This pinion drives the output gear of a servo 60° each way from neutral and carries 0.34 N m at stall, reversing constantly in grease. It turns on a fixed hardened pin of 1.995 mm; measured down from the thrust bush at the pin's upper end, its own aluminium wheel, 2.2 thick, lies from 0.4 to 2.6 and must be fixed to it, the output gear's teeth (31, module 0.5, shift −0.4, centre distance 10.75 mm) lie from 3.0 to 7.0, and the next gear on the pin begins at 6.8, with 0.3 mm of end play wanted. Yearly need: 50,000.

The centre distance fixes 2 × 10.75 / 0.5 − 31 = 12 teeth, shifted out by 0.4 against undercut. Over the output's 120° of travel the pinion turns 120 × 31 / 12 = 310°, less than once round, so its teeth meet the gear no more often than the gear's own working teeth do. But they take 0.34 / 0.003 = 113 N at stall, and the bore rubs on a hardened pin under about 160 N, since the drive on the wheel's far side, 0.34 / 0.0072 = 47 N, pushes the same way, so I choose 16MnCr5, hobbed, case hardened and ground.

The length is 6.8 less the end play, 6.5 mm. To hold the wheel, I let the teeth run the whole length and turn them down from 7.4 to 6.3 mm over the first 2.3. They become 12 short keys, 0.58 high, pressed into a matching hole, and the full teeth make the shoulder that the wheel rests on. Pressure on the keys is about 120 N / (12 × 0.58 × 2.2) = 8 MPa; a round stub would hang on friction alone.

The 2.02 bore leaves 0.025 on the pin, and 1.6 mm of steel remains under the tooth roots.

The model, in FreeCAD:

```python
"""Third pinion. z = 0 is its keyed upper end, 0.3 below the thrust bush, and z runs down the pin."""

import math
import FreeCAD as App
import Part
from FreeCAD import Vector

STAGES = [(0.3, 12, 52), (0.3, 14, 50), (0.4, 12, 36), (0.5, 12, 31)]
SHIFT, BACKLASH, PRESSURE_ANGLE = 0.4, 0.025, 20  # pinions are shifted out, and wheels in; the backlash comes off the pinions
FINE_MODULE = STAGES[0][0]  # the wheels of these fast stages give as much backlash again, for the scatter of the moulded seats
PINION_H = {1: 4.0, 2: 5.7, 3: 6.5}
STUB_D = {1: 4.4, 2: 5.1, 3: 6.3}
STUB_L = {1: 1.3, 2: 2.7, 3: 2.3}
CLOSE = 0.01
CHAMFER = 0.2
BORE_D = 2.0
PINION_BORE_D = BORE_D + 2 * CLOSE


def half_section(*corners):
    """The face of a turned piece, from its corners as (diameter, z)."""
    points = [Vector(d / 2, 0, z) for d, z in corners]
    return Part.Face(Part.makePolygon(points + points[:1]))


def tip_d(module, teeth, shift):
    return module * (teeth + 2 + 2 * shift)


def thinning(module, shift):
    """What is taken off a tooth for backlash; the aluminium teeth of the two loaded stages stay full."""
    return BACKLASH if shift > 0 or module == FINE_MODULE else 0.0


def pinion_teeth(n):
    """Module, teeth and shift of the pinion of gear n; 0 is the motor's."""
    return STAGES[n][0], STAGES[n][1], SHIFT


def toothed(module, teeth, shift):
    """Involute teeth, the first on +x."""
    pitch_r, alpha = module * teeth / 2, math.radians(PRESSURE_ANGLE)
    base_r, root_r = pitch_r * math.cos(alpha), pitch_r - module * (1.25 - shift)
    tip_r, foot_r = tip_d(module, teeth, shift) / 2, max(base_r, root_r)
    thickness = module * (math.pi / 2 + 2 * shift * math.tan(alpha)) - thinning(module, shift)

    def polar(r, angle):
        return Vector(r * math.cos(angle), r * math.sin(angle), 0)

    def flank(r, tooth, side):
        roll = math.acos(min(base_r / r, 1))
        half = thickness / (2 * pitch_r) + math.tan(alpha) - alpha - math.tan(roll) + roll
        return polar(r, tooth * 2 * math.pi / teeth + side * half)

    radii, edges = (foot_r, (foot_r + tip_r) / 2, tip_r), []
    for k in range(teeth):
        crest, gap = polar(tip_r, k * 2 * math.pi / teeth), polar(root_r, (k + 0.5) * 2 * math.pi / teeth)
        if foot_r > root_r:
            edges.append(Part.makeLine(flank(root_r, k, -1), flank(foot_r, k, -1)))
        edges.append(Part.Arc(*[flank(r, k, -1) for r in radii]).toShape())
        edges.append(Part.Arc(flank(tip_r, k, -1), crest, flank(tip_r, k, 1)).toShape())
        edges.append(Part.Arc(*[flank(r, k, 1) for r in reversed(radii)]).toShape())
        if foot_r > root_r:
            edges.append(Part.makeLine(flank(foot_r, k, 1), flank(root_r, k, 1)))
        edges.append(Part.Arc(flank(root_r, k, 1), gap, flank(root_r, k + 1, -1)).toShape())
    return Part.Face(Part.Wire(edges))


n = 3

stub, outside = STUB_D[n], tip_d(*pinion_teeth(n)) + 1
pinion = toothed(*pinion_teeth(n)).extrude(Vector(0, 0, PINION_H[n]))
turned = half_section((stub - 2 * CHAMFER, 0), (outside, 0), (outside, STUB_L[n]), (stub, STUB_L[n]), (stub, CHAMFER))
turned = turned.revolve(Vector(0, 0, 0), Vector(0, 0, 1), 360)
# the seam of the turned cut lies in a gap, so that it splits no tooth
turned = turned.rotated(Vector(0, 0, 0), Vector(0, 0, 1), 180 / STAGES[n][1])
pinion = pinion.cut(turned)
pinion = pinion.cut(Part.makeCylinder(PINION_BORE_D / 2, PINION_H[n] + 2, Vector(0, 0, -1)))

result = pinion
Part.show(result)
```
